The clockwise propeller of a 154 g quadcopter for beginners, who will hit things with it.
Datum: rotor axis, ground z 0, mm.
- Lift: 0.38 N in hover near 4,500 rpm, about 0.6 N at 5,700 rpm.
- Shaft: hexagon 2.5 across flats, z 40.3 to 45.5, with an M1.6 thread in its end.
- A fixed tower under the hub reaches z 40.
- A guard shields only its outer side, about 80° of the circle, at radius 81; its spokes rise to about z 42 at radius 71.
- A decorative cap, 13.1 across, sits on the hub at z 47. It centres on a 10.7 spigot, 2 high, and snaps in with two hooks on ±y: 2.2 wide, radius 3.85 to 5, 0.4 barbs, catching at z 42.2 and ending at z 40.8.
- The owner changes it with a screwdriver.
- 200,000 a year.

Beginners' propellers get bent, so I mould it in polypropylene, which flexes and springs back where a stiffer plastic would snap.

A large slow disc needs the least power, so the blades reach 72 mm, 9 mm inside the guard. The chord is greatest, about 19 mm, at radius 22 and tapers to about 10 mm at the tip; the blade's angle falls from 17° there to 8°. Thickness goes from 1.6 mm at the root to 0.8 mm, and the edges stay blunt at 0.75 mm so that the plastic fills them. The trailing edge rises toward the tip, which keeps it about 3 mm above the spokes.

The hub is 12.8 mm across and starts at z 40.6, just over the tower. It is cored, with a hexagon socket that takes the torque and a seat for one screw from above. Two windows pass the cap's hooks, and a ledge beside each gives its barb something to hold.

CAD program (FreeCAD, mm):

```python
"""Propeller A."""

import math
import FreeCAD as App
import Part
from FreeCAD import Vector

THIN = 1.0
PLAY = 0.1
SHAFT_TOP = 45.5
HEX_AF = 2.5
PROP_SCREW = 1.6
HUB_R, HUB_LOW, HUB_TOP, HUB_SEAT = 6.4, 40.6, 47, 46.6
PROP_R, BLADE_EDGE = 72, 0.75  # the blades' edges are blunt, so that the mould fills
BLADE = [(3, 3.4, 3.4, 46.0, 42.0, 1.6), (12, 6.6, 6.9, 46.6, 41.6, 1.4), (22, 9.0, 9.0, 47.0, 41.5, 1.2), (34, 8.5, 8.7, 47.1, 42.3, 1.1),
         (47, 7.4, 7.7, 47.2, 43.4, 1.0), (60, 6.2, 6.6, 47.2, 44.6, 0.9), (73, 5.0, 5.4, 47.2, 45.7, 0.8)]
CAMBER = 0.05
SPIGOT_R = 5.4
SPIGOT_H = 2
HOOK_IN, HOOK_OUT, HOOK_W, HOOK_L, HOOK_BARB = 3.85, 5, 2.2, 4.8, 0.4  # two hooks of the spinner
HUB_GATE_R = 4  # a pad under the spinner at each blade's root

X_AXIS, Y_AXIS, Z_AXIS = Vector(1, 0, 0), Vector(0, 1, 0), Vector(0, 0, 1)


def tan(degrees):
    return math.tan(math.radians(degrees))


def post(x, y, d, z0, z1, draft=0.6):
    """A round boss or core pin: d across at z0, narrowing toward z1."""
    high = abs(z1 - z0)
    base, direction = Vector(x, y, z0), Vector(0, 0, z1 - z0)
    if draft:
        return Part.makeCone(d / 2, d / 2 - high * tan(draft), high, base, direction)
    return Part.makeCylinder(d / 2, high, base, direction)


def outline(z, *points):
    corners = [Vector(x, y, z) for x, y in points]
    return Part.makePolygon(corners + corners[:1])


def rib(x0, x1, y0, y1, z0, z1, draft=0.6):
    """A rib, pad or window: that rectangle at z0, narrowing toward z1."""
    d = abs(z1 - z0) * tan(draft)
    start = outline(z0, (x0, y0), (x1, y0), (x1, y1), (x0, y1))
    end = outline(z1, (x0 + d, y0 + d), (x1 - d, y0 + d), (x1 - d, y1 - d), (x0 + d, y1 - d))
    return Part.makeLoft([start, end], True, True)


def hexagon(flat_r, z):
    """A hexagon with a corner on +x; flat_r is the radius to its flats."""
    r = flat_r / math.cos(math.radians(30))
    angles = [math.radians(60 * i) for i in range(6)]
    return outline(z, *[(r * math.cos(a), r * math.sin(a)) for a in angles])


def both_sides(*solids, normal=X_AXIS):
    return [*solids, *(s.mirror(Vector(0, 0, 0), normal) for s in solids)]


def camber_line(station):
    """Leading edge, crest and trailing edge of a blade that lies along +x and turns clockwise."""
    r, lead, trail, z_lead, z_trail, _ = station
    return Vector(r, -lead, z_lead), Vector(r, (trail - lead) / 2, (z_lead + z_trail) / 2 + CAMBER * (lead + trail)), Vector(r, trail, z_trail)


def blade_section(station):
    line = camber_line(station)
    upper, lower = ([p + Vector(0, 0, side * t / 2) for p, t in zip(line, (BLADE_EDGE, station[5], BLADE_EDGE))] for side in (1, -1))
    return Part.Wire([
        Part.Arc(*upper).toShape(),
        Part.makeLine(upper[2], lower[2]),
        Part.Arc(*lower[::-1]).toShape(),
        Part.makeLine(lower[0], upper[0]),
    ])


def hub_room():
    return post(0, 0, 2 * (HUB_R - THIN), HUB_LOW, HUB_SEAT - THIN, 1)


def hook_windows():
    """Where the spinner's hooks pass through the hub's spigot and floor."""
    half = HOOK_W / 2 + PLAY
    return both_sides(
        rib(-half, half, HOOK_IN - HOOK_BARB - 0.2, HOOK_OUT + 0.07, HUB_TOP, HUB_SEAT - THIN),
        rib(-half - 0.03, half + 0.03, HOOK_IN - 0.5, HUB_R, HUB_TOP + SPIGOT_H, HUB_TOP),
        normal=Y_AXIS,
    )


def make_propeller_a():
    blade = Part.makeLoft([blade_section(s) for s in BLADE], True, False, False, 8)

    # Square tip with rounded corners
    plan = outline(HUB_LOW, (0, -12), (50, -12), (PROP_R - 5, -5.9), (PROP_R, -4.6), (PROP_R, 5), (PROP_R - 5, 6.3), (50, 12), (0, 12))
    trim = Part.Face(plan).extrude(Vector(0, 0, 10))
    corners = [e for e in trim.Edges if e.CenterOfMass.x > PROP_R - 0.01 and e.BoundBox.ZLength > 9]
    blade = blade.common(trim.makeFillet(2.5, corners))

    hub = post(0, 0, 2 * HUB_R, HUB_LOW, HUB_TOP)
    spigot = post(0, 0, 2 * SPIGOT_R - PLAY, HUB_TOP, HUB_TOP + SPIGOT_H)
    rim = [e for e in spigot.Edges if e.CenterOfMass.z > HUB_TOP + SPIGOT_H - 0.01]
    spigot = spigot.makeChamfer(0.2, rim)
    propeller = hub.multiFuse([spigot, blade, blade.rotated(Vector(0, 0, 0), Z_AXIS, 180)]).removeSplitter()

    # Cored hub, with a hexagon socket and the screw's seat
    propeller = propeller.cut([hub_room(), post(0, 0, 2 * (SPIGOT_R - THIN), HUB_TOP + SPIGOT_H, HUB_SEAT)])
    bosses = [post(0, 0, 5.1, HUB_SEAT - THIN, HUB_LOW), *both_sides(post(HUB_GATE_R, 0, 1.7, HUB_SEAT, HUB_TOP + SPIGOT_H))]

    # For each of the spinner's hooks a window, and a ledge that its barb snaps under
    ledges = both_sides(rib(-HOOK_W / 2 - 0.6, HOOK_W / 2 + 0.6, HOOK_OUT + 0.01, HUB_R - 0.7, HUB_SEAT - THIN, HUB_TOP - HOOK_L), normal=Y_AXIS)
    propeller = propeller.multiFuse(bosses + ledges).removeSplitter()
    for window in hook_windows():
        propeller = propeller.cut(window)

    flat_r = HEX_AF / 2 + 0.05
    socket = Part.makeLoft([hexagon(flat_r, HUB_LOW), hexagon(flat_r - (SHAFT_TOP - HUB_LOW) * tan(0.55), SHAFT_TOP)], True, True)
    propeller = propeller.cut(socket)
    propeller = propeller.cut(post(0, 0, PROP_SCREW + 0.2, SHAFT_TOP, HUB_SEAT, 0))
    propeller = propeller.cut(post(0, 0, 3.4, HUB_LOW, HUB_LOW + 0.5, 45))
    return propeller.removeSplitter()


result = make_propeller_a()
Part.show(result)
```
